Needed: 40 a year, one for each prosthetic hand. The nut loads a slipping clutch that protects the thumb's gears. A technician sets the slip torque on the finished hand and takes up wear later.

- It runs on an M6 x 0.5 thread, on a shaft of 303 stainless that turns with it. Two flats on the shaft, 5.2 mm apart, cut through the thread.
- On one side the rim of a disc spring, 12 mm in diameter, presses on it with 525 N. This face lies 1.8 mm from a fixed plate.
- It must not rub on that plate, which is on its other side.
- A guard with a 19 mm bore surrounds it. With the guard off, a tool can reach it only from the side, through the gap between plate and spring.
- The setting must be fine enough to trim the spring load.
- Dry indoor air, with some grease from the gears.

In a gap of 1.8 mm a hexagon would be too thin for a common spanner. The nut is a flat disc, 1.6 mm thick, which leaves 0.2 mm to the fixed plate and still gives 3.2 turns of thread. The shaft's flats take about a quarter of each turn, so some 2.4 turns bear. Under 525 N their shear is only about 35 MPa.

Its diameter is 12.2 mm, just enough to carry the spring's 12 mm rim. Six notches, 1.6 mm wide, open at the edge, so a hook key can enter from the side. They are cut only 1 mm deep, from the plate's side. The remaining 0.6 mm keeps the spring's face whole, and the rim bears all round.

With a pitch of 0.5 mm, one notch moves the nut by 0.5 / 6 = 0.08 mm. Nothing ties it to whole notches, so the load can be trimmed finer than that.

It is turned from 303 stainless bar, which needs no coating that could build up in so fine a thread. Thread and notches are cut on the mill. The shaft is of 303 too, and dry threads of this pair can seize when they turn under load. So the nut goes on with anti-seize paste, which still lubricates the thread when the load is set on the finished hand and when wear is taken up. Thread locker would have cured by then and left the thread dry. The nut stays put without it: the spring turns with the shaft, so the slipping clutch does not turn the nut, and the thread climbs at only 1.6 degrees, while even a friction of 0.06 holds up to 3.4 degrees.

The part in CadQuery (millimetres):

```python
"""Clutch nut. With the guard off, a hook key reaches its notches and sets the clutch.
z = 0 is the face toward the fixed plate; the spring presses on the face at z = 1.6."""

import cadquery as cq

SPIGOT_D = 6
CLUTCH_D = 12.2
NUT_T = 1.6
NUT_NOTCHES = 6
NUT_NOTCH_R = 5.7
NUT_NOTCH_W = 1.6
NUT_NOTCH_DEPTH = 1

notches = (
    cq.Workplane("XY")
    .polarArray(CLUTCH_D / 2, 0, 360, NUT_NOTCHES)
    .slot2D(CLUTCH_D - 2 * NUT_NOTCH_R + NUT_NOTCH_W, NUT_NOTCH_W)
    .extrude(NUT_NOTCH_DEPTH)
)

result = (
    cq.Workplane("XY")
    .circle(CLUTCH_D / 2)
    .circle(SPIGOT_D / 2)
    .extrude(NUT_T)
    .cut(notches)
)
```
